The lower shaft of a storage carousel ends, on the side away from the motor, in a short spindle that carries a chain wheel's hub and runs in one bearing at 9 rpm; the chain pulls it upward with up to 6 kN, and no torque leaves at this end. From the wheel's middle plane, the hub reaches from 27 mm inboard to 63 mm outboard, has a 70 mm bore with two opposite keyways for 20 x 12 x 80 mm keys, and must never work loose. The sealed spherical roller bearing, 60 x 110 x 34 mm, sits from 80 to 114 mm outboard and is reached from its outer end; 120 spindles are needed a year.

The hub must stay tight while the load goes round it, so its seat is 70.08 mm for the 70 mm bore, and the heated hub shrinks on against an 80 mm shoulder. Two opposite keyways, 7.5 mm deep, match the hub's.

The bearing's inner ring turns under a standing load too, so its journal is 60.02 mm, a light press fit. A 69 mm step stops the ring. The journal ends 0.5 mm inside the bearing, so that a washer on an M12 screw clamps the ring; before that, a nut on a longer M12 stud in the same hole draws the spindle in, since the hole is 30 mm deep and the ring 34 mm wide.

Turning from bright bar gives both seats and shoulders, and the keyways are milled afterwards. The whole piece is 140 mm long.

Stress decides nothing here. At the outer end of the keyways the moment is 6 kN x 39 mm = 234 N m, about 9 MPa, so 42CrMo4 has far more strength than this end needs.

The part in CadQuery (millimetres):

```python
"""Tail spindle. z points outboard along its axis, from the hub's inboard end, 27 mm inboard of the wheel's middle plane."""

import cadquery as cq

CHAIN_X = 1442
BEARING_W = 27
SHAFT_JOURNAL = 60
SHAFT_BEARING_W = 34
ABUTMENT_D = 69
HUB_SEAT = 70
SHOULDER_D = 80
SPINDLE_X, SHOULDER_X, BEARING_X = CHAIN_X - BEARING_W, (1505, 1515), 1522
SHRINK, JOURNAL_PRESS = 0.08, 0.02  # interference of a drive hub, H7/u6, and of a shaft bearing, m6
KEY_B = 20
KEY_LEN = 80
KEY_SINK = 7.5
KEY_Z = (SHOULDER_X[0] - SPINDLE_X) / 2
END_HOLE = 30

inner, outer, seat = (x - SPINDLE_X for x in (*SHOULDER_X, BEARING_X))
hub, journal = (HUB_SEAT + SHRINK) / 2, (SHAFT_JOURNAL + JOURNAL_PRESS) / 2
shoulder, abutment = SHOULDER_D / 2, ABUTMENT_D / 2
end = seat + SHAFT_BEARING_W - 0.5

# Half a section (r, z) about the z axis, chamfers included
profile = [
    (0, 0.5),
    (hub - 1, 0.5),
    (hub, 1.5),
    (hub, inner),
    (shoulder - 0.5, inner),
    (shoulder, inner + 0.5),
    (shoulder, outer - 0.5),
    (shoulder - 0.5, outer),
    (abutment, outer),
    (abutment, seat - 0.5),
    (abutment - 0.5, seat),
    (journal, seat),
    (journal, end - 1),
    (journal - 1, end),
    (6, end),
    (6, end - END_HOLE),
    (0, end - END_HOLE),
]

keyway = (
    cq.Workplane("YZ", origin=(HUB_SEAT / 2 - KEY_SINK, 0, KEY_Z))
    .slot2D(KEY_LEN, KEY_B, 90)
    .extrude(10)
)

result = (
    cq.Workplane("XZ")
    .polyline(profile)
    .close()
    .revolve(360, (0, 0), (0, 1))
    .cut(keyway)
    .cut(keyway.rotate((0, 0, 0), (0, 0, 1), 180))
)
```
